Design the sheet that closes the underside of a dog kennel's floor and holds its insulation up; 200 are needed a year. Above it is a timber frame, 1467 × 767 mm outside, with 40 mm wide members along all four edges and across the middle of its length. Below it, three skids 50 mm wide run from front to rear, centred at x = 0 and ±660 mm from the floor's middle. Each skid is held by two 4 mm screws that pass up through the sheet into the frame, at (x − 12, −363.5) and (x + 12, +363.5). The sheet hangs 30 mm over wet ground. The deck above carries the dog, but the insulation may pass on about 300 N, spread over one bay of 673 × 687 mm.

Damp from below and a light spread load settle this piece. It is 9 mm plywood, cut on the panel saw and sealed against damp.

The outline is the frame's own, 1467 × 767 mm, so the edges can be nailed into the members all round and the cladding can run down over them. It comes from one 2440 × 1220 mm sheet without a joint.

Taken as a strip across the bay, 300 N gives 650 × 0.673²/8 = 37 Nm per metre of width, or under 3 MPa in 9 mm.

The six screw holes are 4.5 mm, drilled through a template. They clear the 4 mm screws, so each screw pulls its skid and the sheet tight against the frame instead of threading into the sheet and holding them apart.

The model, in OpenSCAD:

```openscad
// Bottom skin.

$fn = 96;

LENGTH = 1500;
WIDTH = 800;
SKID_PITCH = 660;
SKID_SCREW_OFF = 12;  // to miss the middle joist's screws
TRIM_T = 4;
BOARD_T = 12.5;
WIDE = 40;
SKIN_T = 9;
CLEAR = 4.5;
BOTH = [-1, 1];
eps = 0.1;

function row(count, pitch) = [for (k = [0 : count - 1]) (k - (count - 1) / 2) * pitch];

// outer faces
FRAME_X = LENGTH / 2 - TRIM_T - BOARD_T;
FRAME_Y = WIDTH / 2 - TRIM_T - BOARD_T;
RAIL_Y = FRAME_Y - WIDE / 2;
SKIDS = row(3, SKID_PITCH);
SKID_SCREWS = [for (x = SKIDS, s = BOTH) [x + s * SKID_SCREW_OFF, s * RAIL_Y]];

length = 2 * FRAME_X;
width = 2 * FRAME_Y;
thickness = SKIN_T;
screws = SKID_SCREWS;
d = CLEAR;

module bottom_skin() {
    difference() {
        translate([-length / 2, -width / 2, 0])
            cube([length, width, thickness]);
        for (p = screws)
            translate([p[0], p[1], -eps])
                cylinder(d = d, h = thickness + 2 * eps);
    }
}

bottom_skin();
```
